A gripper's piston floats on its rod between two elastic elements, which soften the jolt when the jaws reach the work or a stop. This is one of them.

- It lies in a round chamber of 25 mm diameter, around a 7 mm spigot, between flat steel and aluminium faces. At rest these are 1.35 mm apart, and the element must already be under slight pressure.
- Load: 713 N in normal use, with short knocks well above that.
- Wanted: a give of roughly 0.1 mm in normal use, and a firm end before 0.4 mm, so that the jaws don't feel loose.
- Surroundings: filtered air with traces of grease.
- Quantity: 1,200 a year.

Rubber hardly changes its volume, so a shut chamber can act as the stop: the ring softens the load until it has filled the space, and then turns nearly solid. The sizes follow from that.

I take standard 1.5 mm sheet and let the 1.35 mm gap squeeze it by 10%. With 21.5 mm outside and 7.4 mm inside, the ring has an area of 320 mm². It bears 713 / 320 = 2.2 MPa. Its volume, 480 mm³, fills 79% of the 611 mm³ chamber. The chamber is full once the gap has shrunk to 1.06 mm, so the travel ends after 0.29 mm. The give in normal use, about 0.12 mm by estimate, is still to be tested.

Such sheet is commonly sold to about ±0.2 mm, which is too coarse here: a ring of 1.3 mm would lie slack in the gap, and its travel would end only after 0.43 mm. So the sheet must be measured before it is cut, and only 1.4 to 1.6 mm will do. The travel then ends after 0.36 mm with the thinnest and 0.22 mm with the thickest.

NBR stands grease. A flat ring can be cut from hard sheet with a simple steel-rule die, so it needs no mould.

CAD program (FreeCAD, mm):

```python
"""Damping ring."""

import FreeCAD as App
import Part
from FreeCAD import Vector

DAMPER_D = 21.5
DAMPER_BORE = 7.4
DAMPER_T = 1.5

outside = DAMPER_D
bore = DAMPER_BORE
length = DAMPER_T

part = Part.makeCylinder(outside / 2, length)
hole = Part.makeCylinder(bore / 2, length + 2, Vector(0, 0, -1))

result = part.cut(hole)
Part.show(result)
```
